One side of a robot's nodding head is driven; this part is the free pivot on the other side, and 3,000 are needed a year. The datum is the outer face of a fixed steel cheek, 2 mm thick, with a reamed 5 mm hole. A washer 0.8 mm thick and an M4 lock nut 5 mm high go on behind it. Outward from the datum come a loose spacer 6.35 mm long with an 8.2 mm bore, then the head's moving plate with a plain bush of 8.04 mm bore, from 6.6 to 9.6 mm. The pivot must also keep the bush from sliding off outward. The head tilts through 30°, slowly and without lubrication. If somebody picks up the robot by its head, the full 60 N may hang on this pivot alone. It is tightened from outside with a hexagon key.

A plain screw through the bush would run on its thread and sit loosely in the hole. I separate the tasks: a 4.96 mm pilot centres the part in the cheek, a smooth 7.98 mm journal runs in the bush, and an M4 thread only clamps.

The pilot is 1.7 mm long, shorter than the sheet, so the nut draws the shoulder onto the cheek. A clamp force of 2.5 kN presses the shoulder at about 90 MPa. The load of 60 N acts 8.1 mm out and changes that by only 60 × 8.1 / 38.3 = 13 MPa, so the joint stays closed.

The same clamp force puts about 350 MPa into the 3 mm relief groove. Mild steel would yield there, hence heat-treated 42CrMo4. Pilot, shoulder and journal are turned in one chucking to keep them true.

The journal is 10 mm long, which leaves the bush 0.4 mm of room under the 12 mm head. A 4 mm hexagon socket is broached into the head.

The model, in CadQuery:

```python
"""Pivot screw. The head's idle pivot: its pilot centres it in the yoke, and a nut draws its wide shoulder onto the cheek."""

import math
import cadquery as cq

PIVOT_D = 8
PIVOT_L = 10
PIVOT_HEAD = (12, 4)
PIVOT_PILOT, PIVOT_RELIEF, PIVOT_THREAD, PIVOT_END = (5, 1.7), (3, 1.2), (4, 0.7), 9.5  # diameters with length or pitch, from the shoulder inward
PIVOT_KEY = 4
PIVOT_KEY_DEEP = 2.5
PIVOT_DRILL_DEEP = 3.5


def tan(degrees):
    return math.tan(math.radians(degrees))


def turned(profile):
    """A solid of revolution about z from its (radius, z) outline."""
    return cq.Workplane("XZ").polyline(profile).close().revolve(360, (0, 0), (0, 1))


def pivot_outline():
    """(radius, z) along the outside, from the thread's end; z = 0 is the shoulder on the yoke. The pilot has 0.04 of play, and the journal 0.06."""
    thread, guide, journal, head = PIVOT_THREAD[0] / 2, PIVOT_PILOT[0] / 2 - 0.02, PIVOT_D / 2 - 0.01, PIVOT_HEAD[0] / 2
    step, top = -PIVOT_PILOT[1], PIVOT_L + PIVOT_HEAD[1]
    return [(thread - 0.5, -PIVOT_END), (thread, 0.5 - PIVOT_END), (thread, step), (guide - 0.2, step), (guide, step + 0.2), (guide, 0), (journal - 0.1, 0), (journal, 0.3), (journal, PIVOT_L),
            (head - 0.3, PIVOT_L), (head, PIVOT_L + 0.3), (head, top - 0.5), (head - 0.5, top)]


line, key = pivot_outline(), PIVOT_KEY / 2
top = line[-1][1]
screw = turned([(0, -PIVOT_END), *line, (key, top), (key, top - PIVOT_DRILL_DEEP), (0, top - PIVOT_DRILL_DEEP - key / tan(59))])
relief = (
    cq.Workplane("XY")
    .workplane(offset=-PIVOT_PILOT[1])
    .circle(PIVOT_D / 2)
    .circle(PIVOT_RELIEF[0] / 2)
    .extrude(-PIVOT_RELIEF[1])
)
socket = (
    cq.Workplane("XY")
    .workplane(offset=top)
    .polygon(6, 2 * (key + 0.03) / math.cos(math.radians(30)))
    .extrude(-PIVOT_KEY_DEEP)
)

result = screw.cut(relief).cut(socket)
```
